- Protects five insulated leads where they leave a motor through a milled window in its aluminium housing.
- Window: 11 mm along the shaft by 26 mm across, corner radius 3.5 mm. It runs from a flat outer face, 65 mm from the shaft axis, to a round bore of 120 mm diameter.
- The steel stator fills that bore and reaches 1.5 mm under one edge of the window, so nothing may stand into the bore.
- Leads: three of 2.4 mm side by side along the shaft, 2.6 mm apart, and two of 1.5 mm.
- Nothing may stand above the outer face.
- A cast cover is screwed down over the window. Two of its feet, 7.8 mm in diameter, stand on bare metal in round seats, 8.5 mm in diameter and sunk 0.3 mm into the outer face, one at each short side of the window. Their centres lie 15.9 mm from the window's middle across, and 0.9 mm from it along the shaft, away from the stator.
- The winding is close by; expect over 100 °C, with vibration.
- 5,000 a year.

The milled edges would cut the insulation, so the whole depth of the window needs a soft lining. Silicone stands the heat and is pressed in a closed mould.

The outside is 10.9 × 25.9 mm, 0.05 mm clear all round for the adhesive. A wall of about 1 mm leaves an opening of 8.8 × 23.8 mm. The three large leads take 7.6 mm of the shorter side.

The inner end is cut to a radius of 60.05 mm, so it follows the bore and stops just short of the stator. That makes the lining about 5 mm deep in the middle and 6.4 mm at its ends, before the notches there. The outer end is flat and flush but for these two notches, and the mould parts there. Outside and opening each have 0.5° of draft, so the part draws out toward that face.

An end left flush all round would foul the cover's two feet. They reach in to 15.9 − 3.9 = 12.0 mm from the window's middle and the lining reaches out to 12.95 mm, so they would overlap by nearly 1 mm, 0.3 mm deep, and silicone could be nipped under a foot that should stand on metal. So the outer end of each short wall has a notch that carries the seat on through the wall: round, 8.5 mm in diameter about the foot's centre, and 0.4 mm deep. The seat has already sunk the milled edge by 0.3 mm there, so only 0.1 mm of it is left bare, under and close beside the foot, where no lead can reach; a wider notch would bare more. The flat half of the mould forms both. They lie off the middle, so the lining goes in one way round only, with its notches in line with the seats.

The model, in FreeCAD:

```python
"""Lead grommet. Lines the housing's window down to the bore; z = 0 is the outer face, z points inward."""

import math

import FreeCAD as App
import Part
from FreeCAD import Vector

FRAME = 130
WINDOW_L = 11
WINDOW_W = 26
WINDOW_R = 3.5
GROMMET_WALL = 1
STATOR_OD = 120
BOND_PLAY = 0.1
FOOT_X, FOOT_Y = -0.9, 15.9  # the cover's feet, from the window's middle; x points toward the stator
NOTCH_D, NOTCH_DEPTH = 8.5, 0.4  # as wide as the feet's seats, and 0.1 deeper


def window_wire(inset, z):
    """The window's outline, moved inward by inset, at height z."""
    radius = WINDOW_R - inset
    x, y = WINDOW_L / 2 - WINDOW_R, WINDOW_W / 2 - WINDOW_R
    arcs = [
        Part.makeCircle(radius, Vector(cx, cy, z), Vector(0, 0, 1), start, start + 90)
        for cx, cy, start in ((x, y, 0), (-x, y, 90), (-x, -y, 180), (x, -y, 270))
    ]
    edges = []
    for i, arc in enumerate(arcs):
        previous = arcs[i - 1]
        edges.append(Part.makeLine(previous.valueAt(previous.LastParameter), arc.valueAt(arc.FirstParameter)))
        edges.append(arc)
    return Part.Wire(edges)


def tapered_window(inset, taper):
    height = FRAME - STATOR_OD
    top_inset = inset + height * math.tan(math.radians(taper))
    return Part.makeLoft([window_wire(inset, 0), window_wire(top_inset, height)], True, True)


grommet = tapered_window(BOND_PLAY / 2, 0.5).cut(tapered_window(GROMMET_WALL + BOND_PLAY, -0.5))

bore = Part.makeCylinder(
    (STATOR_OD + BOND_PLAY) / 2, 2 * WINDOW_L, Vector(-WINDOW_L, 0, FRAME / 2), Vector(1, 0, 0)
)
grommet = grommet.cut(bore)

# the notches that clear the feet
for y in (FOOT_Y, -FOOT_Y):
    grommet = grommet.cut(Part.makeCylinder(NOTCH_D / 2, NOTCH_DEPTH, Vector(FOOT_X, y, 0)))

result = grommet
Part.show(result)
```
